The operator's screen is set back into a vehicle's side panel and leans so that a standing person can read it. Something has to close the gap between the panel and the leaning plate that holds the screen. We make 60 vehicles a year.

The panel is 5 mm thick, with a window 230 mm wide and 185 mm high. The screen's plate is 3 mm thick, 229.6 mm wide and 187 mm tall. Its lower edge stands on the window's sill, near the panel's outer face, and it leans back 10°. At the top its rear face is about 31 mm behind the panel's back.

Dust and wiping water should not get past into the electronics. The joint must also hold the plate steady when someone presses the screen, which weighs 0.6 kg.

The leaning plate meets the sill, so only the two sides and the top are open. One strip bent twice into an upside-down U closes all three without a seam at the corners.

Inside it is 230 mm wide and 185 mm high, so its faces continue the window's edges. It starts at the panel's back and is 40 mm deep. The plate's top needs about 31 mm of that, and the rest leaves room for a weld behind it.

At 2 mm the sheet bends to an inside radius of 2 mm, which keeps the corners close to the plate's. S235 welds to panel and plate without trouble. Welded along both, the hood ties the plate to the panel, so a push on the screen does not rock it.

The blank is a plain laser-cut strip with two bends. It is powder coated together with the panel.

The part in build123d (millimetres):

```python
"""Pocket hood."""

from build123d import *

POCKET_W = 230
POCKET_H = 185
HOOD_T, HOOD_DEPTH = 2, 40


def bent_section(middle, t):
    """Section of a strip that is bent to an inside radius of one thickness; middle runs along its mid-plane, in x and z."""
    with BuildSketch(Plane.XZ) as section:
        with BuildLine():
            FilletPolyline(*middle, radius=1.5 * t)
        trace(line_width=t)
    return section.sketch


HOOD_LINE = [(side * (POCKET_W + HOOD_T) / 2, z) for side, z in ((-1, -POCKET_H / 2), (-1, (POCKET_H + HOOD_T) / 2), (1, (POCKET_H + HOOD_T) / 2), (1, -POCKET_H / 2))]

with BuildPart() as hood:
    extrude(bent_section(HOOD_LINE, HOOD_T), amount=HOOD_DEPTH / 2, both=True)

result = hood.part
```
